Floor plate for the hub of a petrol-electric hexacopter, 12 a year. Positions are x,y in mm from the hub's centre, x to the nose.

Arm blocks, every 60° from x: 92 wide at radius 455, 178 at 400; M5 at (386,±50), (420,±30); M12 at (414,0); 12 mm cable hole at (386,0). Side panels, every 60° from 30°: M4 at (370,±52). Beams: M5 at (±85,±226), (±85,±350). Engine mounts: M6 at (±85,±80).

M4: avionics (190/290,±55); generator controller (110/170,108/172); busbar (-307,14), (-357,-14); fuse block (-268,±10); three power units, pairs 20 apart across a 60° line from (-236,0), at 57, 132, 201. M3: power board (112/192,-89/-203).

Filler: 50 mm at (-150,-168). Fuel elbow: M16 at (-196,-100). Clips, 4.8 mm: bearings ±120°, radii 268/282/299/316/330; ±60°, 282/299/330; (±45,245), (160,-25), (160,55), (215,-59).

The tank below covers x -195 to 155, y ±215; the engine is above. Each arm pulls outward with 2 kN.

The plate works in its own plane: it ties the six arms together and carries everything bolted to it. Flat titanium sheet, grade 2, does that, and a laser cuts outline, windows and holes in one go, so the many hole patterns cost almost nothing at 12 a year.

I take 1.5 mm. An arm's 2 kN on four M5 screws bears on the holes with 2,000 / (4 × 5 × 1.5) = 67 MPa, which the titanium takes easily. The outline follows the noses of the blocks and runs straight between them.

With a hot engine above and petrol below, the plate also has to be the firewall. So the seven windows that save weight and let leads through all lie outside the tank's area. Over the tank there are only holes that a screw, clip or fitting fills. That keeps sparks, drips and flames off the tank's top for as long as the plate itself lasts. In 5052 it would not last: that starts to melt at about 607 °C, and burning petrol reaches about 1,000 °C. Titanium melts only at about 1,670 °C. The plate's 610 cm³ weigh 2.75 kg in titanium, 1.1 kg more than in 5052. A 0.4 mm stainless steel sheet on a 5052 plate would add only 0.5 kg, but the aluminium under it would still melt and drip on the tank. The titanium is cut under argon, so that its edges don't turn brittle, and jointing compound goes between it and the aluminium parts, which would corrode against it in the wet. What fills the holes must stand the fire too. So I ask the fuel system's designer for a fuel elbow and nut of steel, not aluminium, and for a fire sleeve round the filler's rubber grommet, plastic neck and rubber hose, 65 mm in bore and 137 mm long, from this plate up to the hub's top plate. The plate holds flames off the tank's top, but it gets hot, heats the tank below and can melt the two aluminium beams between them. Burning petrol can also run down through the windows beside the tank, and through screw holes whose plastic units have melted. So a fire still means landing at once. The windows have 12 mm corners, so that no crack starts there.

All six arm places get the same holes, including the M12.

CAD program (CadQuery, mm):

```python
"""Deck."""

import math
import cadquery as cq

ARM_COUNT = 6
CLEAR = {3: 3.4, 4: 4.5, 5: 5.5, 6: 6.6, 8: 8.5, 12: 13.5}
SHEET = 1.5  # titanium grade 2, which stands a petrol fire
NOSE_R = 455
NOSE_HALF = 46
HIP_R, HIP_HALF = 400, 89
FLOOR_HOLES = [(r, side * t) for r, t in ((386, 50), (420, 30)) for side in (-1, 1)]
CABLE_HOLE_R, CABLE_HOLE_D = 386, 12
LEG_R = 414
LEG_SCREW = 12
PANEL_FOOT_HOLES = [(370, -52), (370, 52)]
BEAM_X = 85
BEAM_BOLT = 350
BUFFER_Y = 80
SPACER_Y = 226
CONTROL_AT = (150, 140)
AVIONICS_AT = (240, 0)
DAMPER_PITCH = (100, 110)
BOARD_AT = (152, -146)
BOARD_PITCH = (80, 114)
BUS_X = -332
INSULATOR_SCREWS = [(-25, -14), (25, 14)]
FUSE_BLOCK_X = -268
FUSE_BLOCK_FEED = 32
ROW_ANGLE = 60
LINK_PITCH = 26
CONTACTOR_SPAN, SENSOR_SPAN, FUSE_SPAN = 62, 36, 50
SIGNAL_LANE = 299
CLIP_HOLE = 4.8
FEED_LANE = 245
FEED_CLIP_XS = (-45, 45)
CLIP_LANES = {120: (268, 282, SIGNAL_LANE, 316, 330), 60: (282, SIGNAL_LANE, 330), -60: (282, SIGNAL_LANE, 330), -120: (268, 282, SIGNAL_LANE, 316, 330)}  # bearing: radii
AUX_X, AUX_CLIP_YS, UNDER_CLIP = 160, (-25, 55), (215, -59)  # the board's two feeds take different ways: one over the deck, one under it
FILLER_AT = (-150, -168)
BULKHEAD_AT = (-196, -100)
BULKHEAD_D = 16
FILLER_HOLE = 50


def sin(angle):
    return math.sin(math.radians(angle))


def cos(angle):
    return math.cos(math.radians(angle))


def polar(r, angle):
    return r * cos(angle), r * sin(angle)


def turned(x, y, angle):
    return x * cos(angle) - y * sin(angle), x * sin(angle) + y * cos(angle)


def corners(dx, dy, x=0, y=0):
    return [(x + i * dx / 2, y + j * dy / 2) for i in (-1, 1) for j in (-1, 1)]


def around(points, start=0):
    """The points of one arm, or of one side with start = -30, repeated round the hub."""
    return [turned(x, y, start + 60 * k) for k in range(ARM_COUNT) for x, y in points]


def both_sides(points):
    """A half outline with its mirror image in y."""
    return [*points, *[(x, -y) for x, y in reversed(points) if y]]


def in_row(x, y):
    """A point of the row: contactor, sensor and main fuse stand in line from the fuse block."""
    dx, dy = turned(x, y, ROW_ANGLE)
    return FUSE_BLOCK_X + FUSE_BLOCK_FEED + dx, dy


CONTACTOR_D = LINK_PITCH + CONTACTOR_SPAN / 2
SENSOR_D = 2 * LINK_PITCH + CONTACTOR_SPAN + SENSOR_SPAN / 2
FUSE_D = 3 * LINK_PITCH + CONTACTOR_SPAN + SENSOR_SPAN + FUSE_SPAN / 2
UNIT_SCREWS = [(0, -10), (0, 10)]
ROW_HOLES = [in_row(d + x, y) for d in (CONTACTOR_D, SENSOR_D, FUSE_D) for x, y in UNIT_SCREWS]
ROW_HOLES += [(FUSE_BLOCK_X + x, y) for x, y in UNIT_SCREWS]
CONTROL_SCREWS = corners(60, 64, -10)
CONTROL_HOLES = [(CONTROL_AT[0] + x, CONTROL_AT[1] + y) for x, y in CONTROL_SCREWS]
INSULATOR_HOLES, FEED_CLIPS = [(BUS_X - x, -y) for x, y in INSULATOR_SCREWS], [(x, FEED_LANE) for x in FEED_CLIP_XS]
BUFFER_HOLES, POST_HOLES, BEAM_HOLES = [corners(2 * BEAM_X, 2 * y) for y in (BUFFER_Y, SPACER_Y, BEAM_BOLT)]
CLIP_HOLES = [polar(r, bearing) for bearing, radii in CLIP_LANES.items() for r in radii]
AUX_CLIPS = [(AUX_X, y) for y in AUX_CLIP_YS]
DAMPER_HOLES, BOARD_HOLES = corners(*DAMPER_PITCH, *AVIONICS_AT), corners(*BOARD_PITCH, *BOARD_AT)


def drilled(outline, radius=0, holes=()):
    """A flat sheet with rounded corners and holes, given as (diameter, centres)."""
    flat = cq.Workplane("XY").polyline(outline).close().extrude(SHEET)
    if radius:
        flat = flat.edges("|Z").fillet(radius)
    for d, centres in holes:
        flat = flat.pushPoints(centres).circle(d / 2).cutBlind(SHEET)
    return flat


def floor_holes():
    return [(CLEAR[5], FLOOR_HOLES), (CLEAR[LEG_SCREW], [(LEG_R, 0)]), (CABLE_HOLE_D, [(CABLE_HOLE_R, 0)])]


def deck():
    holes = [(d, around(centres)) for d, centres in floor_holes()]
    holes += [(CLEAR[4], around(PANEL_FOOT_HOLES, -30) + ROW_HOLES + INSULATOR_HOLES + DAMPER_HOLES + CONTROL_HOLES), (CLEAR[6], BUFFER_HOLES),
              (CLEAR[5], POST_HOLES + BEAM_HOLES), (CLEAR[3], BOARD_HOLES), (CLIP_HOLE, [*CLIP_HOLES, *FEED_CLIPS, *AUX_CLIPS, UNDER_CLIP]),
              (FILLER_HOLE, [FILLER_AT]), (BULKHEAD_D + 0.5, [BULKHEAD_AT])]
    sheet = drilled(around([(HIP_R, -HIP_HALF), (NOSE_R, -NOSE_HALF), (NOSE_R, NOSE_HALF), (HIP_R, HIP_HALF)]), 0, holes)
    for window in DECK_WINDOWS:
        sheet = sheet.cut(drilled(window, 12))
    return sheet


DECK_WINDOWS = [  # for lightness and leads; over the whole tank the deck is closed, as a firewall
    both_sides([(345, 36), (172, 36)]), [(62, 256), (62, 352), (-62, 352), (-62, 256)], [(62, -226), (62, -352), (-62, -352), (-62, -226)],
    *[[(x, side * y) for x, y in [(edge, 82), (355, 82), (250, 264), (178, 290), (145, 232), (edge, corner)]] for side, edge, corner in ((1, 184, 200), (-1, 205, 215))],
    *[[(x, side * y) for x, y in [(-205, 131), (-255, 36), (-345, 36), (-355, 82), (-250, 264), (-178, 290), (-147, 235), (-205, 222)]] for side in (-1, 1)]]

result = deck()
```
